Wanted: a hand grip for the end of a press lever, comfortable for repeated hard pushes.

- It fits over a steel tang 13.95 mm in diameter and 90 mm long above the ferrule's floor, whose end is tapped M8, 14 mm deep.
- At the bottom it enters a sheet-steel ferrule that rests on the tang's shoulder. The ferrule is 26.4 mm wide inside and 11.7 mm deep, with a 3 mm corner at its floor.
- The hand pushes sideways with up to 200 N, about 78 mm above the ferrule's floor.
- It must not turn loose or pull off, and must be replaceable.
- Oily hands and workshop dust.
- Two on each machine: 4,000 a year.

Wood feels warm, turns easily and needs no mould, so the grip is maple, bored and turned with the grain along its axis, then painted against oil.

It is 108 mm long, a full hand's width, and swells to 50 mm where the palm pushes. From there it narrows to 26 mm at the top, enough for a 24 mm washer.

The 14 mm bore is 90.5 mm deep, half a millimetre more than the tang. An M8 screw through the 8.5 mm hole above therefore pulls the wood down onto the ferrule and the shoulder, and not against the tang's end. That clamping stops the grip from turning, and one screw frees it.

The neck is 25.9 mm across and slips into the ferrule, with a chamfer to clear its corner. About 6 mm of wood is left round the bore there. The ferrule stands 0.25 mm clear all round, so it cannot stop a crack from starting, but it keeps a cracked neck from spreading by more than half a millimetre.

The part in FreeCAD (millimetres):

```python
"""Grip."""

import math

import FreeCAD as App
import Part
from FreeCAD import Vector

ROD_FOOT = 21
ROD_L = 375
GRIP_Z, GRIP_L, GRIP_D, GRIP_BELLY, GRIP_TOP = 306, 108, 50, (74, 82), 28
FERRULE_D, FERRULE_H, FERRULE_T, FERRULE_R = 28, 12, 0.8, 3
TANG_D = 14
GRIP_BORE = ROD_FOOT + ROD_L - GRIP_Z + 0.5


def grip_profile():
    r, neck, (low, high) = GRIP_D / 2, FERRULE_D / 2 - FERRULE_T - 0.25, GRIP_BELLY

    # shoulder: 28 degrees of a 40 mm arc, tangent to the belly
    def shoulder(angle):
        a = math.radians(angle)
        return Vector(r - 40 + 40 * math.cos(a), 0, high + 40 * math.sin(a))

    # crown: an arc tangent to the shoulder, up to the top face
    crown_start, crown_end = shoulder(28), Vector(GRIP_TOP / 2 - 1, 0, GRIP_L)
    chord = crown_end - crown_start
    heading = math.atan2(chord.z, chord.x)
    sagitta = chord.Length / 2 * math.tan((heading - math.radians(90 + 28)) / 2)
    crown_mid = (crown_start + crown_end) * 0.5 + Vector(
        sagitta * math.sin(heading), 0, -sagitta * math.cos(heading)
    )

    # lower flank: an arc from the ferrule seat, upright where it meets the belly
    dx, dz = r - (neck + 2), low - FERRULE_H
    flank_r = (dx**2 + dz**2) / (2 * dx)
    half = math.atan2(dx, dz)
    flank_mid = Vector(
        r - flank_r * (1 - math.cos(half)), 0, low - flank_r * math.sin(half)
    )

    belly_low, belly_high = Vector(r, 0, low), Vector(r, 0, high)
    flank_start = Vector(neck + 2, 0, FERRULE_H)
    outline = Part.makePolygon([
        crown_end,
        Vector(0, 0, GRIP_L),
        Vector(0, 0, 0),
        Vector(neck - FERRULE_R, 0, 0),
        Vector(neck, 0, FERRULE_R),
        Vector(neck, 0, FERRULE_H),
        flank_start,
    ])
    edges = [
        Part.LineSegment(belly_low, belly_high).toShape(),
        Part.Arc(belly_high, shoulder(14), crown_start).toShape(),
        Part.Arc(crown_start, crown_mid, crown_end).toShape(),
        *outline.Edges,
        Part.Arc(flank_start, flank_mid, belly_low).toShape(),
    ]
    return Part.Face(Part.Wire(edges))


grip = grip_profile().revolve(Vector(0, 0, 0), Vector(0, 0, 1), 360)
grip = grip.cut(Part.makeCylinder(TANG_D / 2, GRIP_BORE))
grip = grip.cut(Part.makeCylinder(4.25, GRIP_L + 1))

result = grip
Part.show(result)
```
